The centre wing of a survey aircraft has an upper and a lower skin, each 1 mm thick, which meet at the leading edge and need something behind them to be bonded to. The section is constant: chord 315 mm, NACA four-digit thickness form, 25 mm above and 12.6 mm below the chord plane. On each side of the aircraft the bay is 417.8 mm long between its end fittings, and two equal pieces fill it. Two 3 mm ribs cross the bay; their noses are cut to suit and should still reach forward into the leading edge. The joint sees knocks from grass and handling, rain, and -10 to 40 °C. 480 pieces are needed a year.

The skins' edges butt at the very nose, so the strip has to give each of them a glued lap. I make it a channel in PA12, sintered from powder, because its outside must follow the curved inner faces with a 0.1 mm glue line.

It reaches back to 9 mm behind the leading edge. The wall is 1.3 mm, thinning to about 1.1 mm where the lower face curves round the nose, and the channel is open to the rear, so the rib noses can enter it and back it up against knocks.

Each piece is 208.7 mm long. Two take 417.4 mm of the 417.8 mm bay and leave 0.4 mm for glue. Sintering holds a length only to about 0.3 %, or 0.6 mm on each piece, so a pair can come out some 0.9 mm too long for the bay: try both in dry, and sand an end back until they go in with room for glue. The section does not change along the span, so one shape serves all four places, left and right.

CAD program (FreeCAD, mm):

```python
"""Centre nose strip."""

import math
import FreeCAD as App
import Part
from FreeCAD import Vector

GLUE = 0.1  # bond line
UPPER = 1
LOWER = -1
SKIN = 1.0
WING_EDGE = 0.9
WING_LE, WING_TE = 135, -180
ROOT_UP, ROOT_DOWN = 25, 12.6  # 12 % section
BOOM_Y = 500
SADDLE_W = 40
JOINT_GAP = 0.2
CENTRE_END = BOOM_Y - SADDLE_W / 2 - JOINT_GAP
STUB_Y = 40
STUB_LAP = 8
NOSE_LAP, STRIP_T = 9, 1.3  # strips behind the leading edge lap both skins
RIB_FLANGE = 14


def thickness(t):
    """The NACA four-digit thickness form at t of the chord, 1 at its crest."""
    return 10 * (0.2969 * math.sqrt(t) - 0.126 * t - 0.3516 * t ** 2 + 0.2843 * t ** 3 - 0.1036 * t ** 4)


def flank(le, te, height, edge, wall, t):
    """The point at t of the chord on one face of an aerofoil, or on the surface that lies wall inside it."""
    if t == 0:
        return le - wall, 0
    rise = lambda u: (height - 0.3 * edge) * thickness(u) + edge * u
    slope = (rise(t) - rise(t * 0.999)) / (0.001 * t * (le - te))
    high = rise(t) - wall * (math.hypot(1, slope) - slope * (1 - t))
    return le - wall - (le - wall - te) * t, max(high, 0.6 * rise(t)) if t < 0.25 else high


def aerofoil(station, wall):
    """The section that lies wall inside the wing at a station."""
    reach = 1
    while sum(flank(WING_LE, WING_TE, h, WING_EDGE, wall, reach)[1] for h in (ROOT_UP, ROOT_DOWN)) < 1.2:
        reach -= 0.002
    faces = []
    ends = []
    for way, height in ((UPPER, ROOT_UP), (LOWER, ROOT_DOWN)):
        points = [flank(WING_LE, WING_TE, height, WING_EDGE, wall, reach * (k / 14) ** 2) for k in range(15)]
        points = [Vector(x, station, way * h) for x, h in points]
        curve = Part.BSplineCurve()
        curve.interpolate(Points=points, Parameters=[float(k) for k in range(15)])
        faces.append(curve.toShape())
        ends.append(points[-1])
    return Part.Face(Part.Wire([faces[0], Part.LineSegment(*ends).toShape(), faces[1]]))


def foil_body(start, end, wall):
    """The room inside the wing between two stations."""
    return aerofoil(start, wall).extrude(Vector(0, end - start, 0))


def span(centre, length):
    return centre - length / 2, centre + length / 2


STRIP_INSIDE = SKIN + GLUE + STRIP_T
CENTRE_BAY = STUB_Y + STUB_LAP + GLUE, CENTRE_END - RIB_FLANGE - GLUE
CENTRE_STRIP_L = (CENTRE_BAY[1] - CENTRE_BAY[0]) / 2
start, end = span(0, CENTRE_STRIP_L - GLUE)

piece = foil_body(start, end, SKIN + GLUE)
piece = piece.cut(foil_body(start - 1, end + 1, STRIP_INSIDE))
behind = Part.makeBox(WING_LE - NOSE_LAP - (WING_TE - 5), end - start + 2, 80, Vector(WING_TE - 5, start - 1, -40))
piece = piece.cut(behind)

result = piece
Part.show(result)
```
